In the matching network of a 13.56 MHz plasma source, a fixed coil joins two flat copper straps.

- Inductance 0.55 µH, within 10%.
- On striking it carries up to 14 A rms for a moment.
- The straps' top faces lie in one plane. Their solder holes, 3.15 mm across, are 33 mm apart in one direction and 30 mm in the other. Seen from above, with the 33 mm running from left to right, the right hole is the one further back. The coil hangs below and has no other support.
- An earthed floor lies 51.5 mm below the straps' top faces; keep at least 3 mm from it.
- Enclosed air, up to 60 °C.
- It must hold its shape, as a change of pitch detunes the circuit.

The coil carries itself, so it is wound from stiff 3 mm copper wire. Current at this frequency runs in the outer 0.02 mm, so the wire is silver plated.

Five and a half turns on a mean radius of 15, at a pitch of 6, make a winding 33 long. By Wheeler's formula that gives 0.58 µH, inside the band. The half turn brings the ends to opposite sides, 30 apart, where both leave straight up into the strap holes without another bend. The winding is right-handed, as a left-handed one would end on the other diagonal.

Turns lie 3 mm apart. The leads are 23 long, so the winding's lowest point is 39.5 below the straps' top and 12 above the floor.

About 565 mm of straight wire has some 0.055 ohm at this frequency. In the winding, neighbouring turns crowd the current to one side of the wire, which at this pitch adds up to two thirds and makes about 0.09 ohm. At 14 A that is 18 W, but only while striking.

The part in CadQuery (millimetres):

```python
"""Match coil. Its axis is z; -y is up, and the straps' top faces lie at y = -23."""

import cadquery as cq

COIL_WIRE = 3
COIL_R = 15
COIL_PITCH = 6
COIL_TURNS = 5.5
COIL_LEAD = 23
wire = COIL_WIRE
radius = COIL_R
pitch = COIL_PITCH
turns = COIL_TURNS
lead = COIL_LEAD

helix = cq.Wire.makeHelix(pitch, pitch * turns, radius)
winding = (
    cq.Workplane("XZ")
    .center(radius, 0)
    .circle(wire / 2)
    .sweep(helix, isFrenet=True)
)

# Both wire ends run straight up to the straps, along -y
result = winding.faces("%PLANE").wires().toPending().extrude(lead)
```
